- Closes a small air filter and gives it an outlet for a suction hose.
- Datum: top of the base's rim; minus is into the base.
- Base: medical polypropylene, of a grade that bears gamma sterilising, 25 outside, 22.4 bore. The two are joined for good and airtight.
- Membrane: 22 across, its top face at -1.65, already sealed to the base on a land 19.6 to 21.2 across. Don't press on it, but stop it lifting far when air pushes outward at 0.35 bar.
- Hose: 4 bore, pushed on by hand with up to 25 N.
- Up to 200 ml/min of air, either way.
- Gamma sterilised, wiped with 70% ethanol; 4 to 40 °C.
- 20,000 a year.

An airtight joint without glue points to an ultrasonic shear weld, so the cover is moulded in the base's own resin, a medical polypropylene stabilised against gamma. Plain polypropylene would turn brittle, and the spigot could snap as the hose is pushed on. A 22.2 pilot centres it in the 22.4 bore. Above that it widens to 23.0, 0.3 a side tight, and this band melts as it is driven in.

A 25 brim lands on the rim and sets the depth. The cover's inner face then stands 0.2 above the membrane: near enough to catch it, without pressing. Twelve ribs, level with that face, hold the membrane's middle and leave a 0.5 deep chamber for the air.

The spigot is 10 long. Its 4.8 crest stretches the hose by 20%, and the neck behind is 4.4, so the hose closes in after the crest. The wall thickens by 0.5 toward the spigot, where the hose is pushed on. Two slides in the mould free the neck.

CAD program (CadQuery, mm):

```python
"""Filter cover. z from its land, which faces the membrane."""

import cadquery as cq

PLAY = 0.2
PASSAGE_R, PASSAGE_MOUTH_R = 1.1, 1.2
FILTER_R, FILTER_WALL, RIM_TOP, BRIM_T, RECESS_R = 12.5, 1.1, 1.8, 0.7, 10.1
HOOP_R, HOOP_W, HOOP_H, PIP_X, PIP_R = 8, 0.8, 0.5, 7, 0.9
SPIGOT_L, SPIGOT_ROOT_R, SPIGOT_NECK_R, SPIGOT_CREST_R, SPIGOT_TIP_R, SPIGOT_BARB = 10, 3, 2.2, 2.4, 2, 2  # takes hose of 4 bore
MEMBRANE_R = 11
MEMBRANE_T = 0.15
OPEN_R = 9.8
SHEAR = 0.3
PILOT_R = 11.1
PILOT_H = 0.3
COVER_Z = MEMBRANE_T + PLAY  # the cover's brim stops on the base's rim, with its land and ribs clear of the membrane
DOME = 0.5  # the cover thickens toward its spigot
PLENUM, SUPPORTS, SUPPORT_W, SUPPORT_FROM, SUPPORT_TO = 0.5, 12, 0.6, 3.2, 10.2  # ribs that carry the membrane
SEAT_R, SHELL = MEMBRANE_R + PLAY, PLENUM + FILTER_WALL


def corner(r, z):
    """Selects the section's corner at this (r, z)."""
    return cq.selectors.NearestToPointSelector((r, z, 0))


def supports():
    """Plan of the radial ribs in a filter shell."""
    return (
        cq.Workplane("XY")
        .polarArray((SUPPORT_FROM + SUPPORT_TO) / 2, 0, 360, SUPPORTS)
        .slot2D(SUPPORT_TO - SUPPORT_FROM, SUPPORT_W)
    )


brim, weld_r, tip = RIM_TOP - COVER_Z, SEAT_R + SHEAR, SHELL + SPIGOT_L
crest = tip - SPIGOT_BARB
section = (
    cq.Sketch()
    .polygon([
        (PASSAGE_R, PLENUM), (OPEN_R, PLENUM), (OPEN_R, 0), (PILOT_R, 0), (PILOT_R, PILOT_H), (weld_r, PILOT_H + weld_r - PILOT_R),
        (weld_r, brim), (FILTER_R, brim), (FILTER_R, brim + BRIM_T), (RECESS_R + 0.3, brim + BRIM_T), (RECESS_R, SHELL),
        (HOOP_R, SHELL), (SPIGOT_ROOT_R, SHELL + DOME), (SPIGOT_NECK_R, crest - 0.2), (SPIGOT_CREST_R, crest),
        (SPIGOT_TIP_R, tip), (PASSAGE_MOUTH_R + 0.1, tip), (PASSAGE_R, PLENUM),
    ])
    .vertices(corner(FILTER_R, brim + BRIM_T)).fillet(0.3).reset()
    .vertices(corner(SPIGOT_TIP_R, tip)).fillet(0.3).reset()
    .vertices(corner(SPIGOT_ROOT_R, SHELL + DOME)).fillet(0.8).reset()
)
cover = cq.Workplane("XZ").placeSketch(section).revolve(360, (0, 0), (0, 1))

# Stiffening hoop
hoop = (
    cq.Workplane("XZ", origin=(HOOP_R, 0, SHELL + HOOP_H / 2))
    .placeSketch(cq.Sketch().trapezoid(HOOP_W, HOOP_H, 75))
    .revolve(360, (-HOOP_R, 0), (-HOOP_R, 1))
)
pip = cq.Workplane(obj=cq.Solid.makeCone(PIP_R, PIP_R - 0.2, HOOP_H - 0.1, cq.Vector(PIP_X, 0, SHELL)))

result = cover.union(hoop).union(supports().extrude(PLENUM)).union(pip)
```
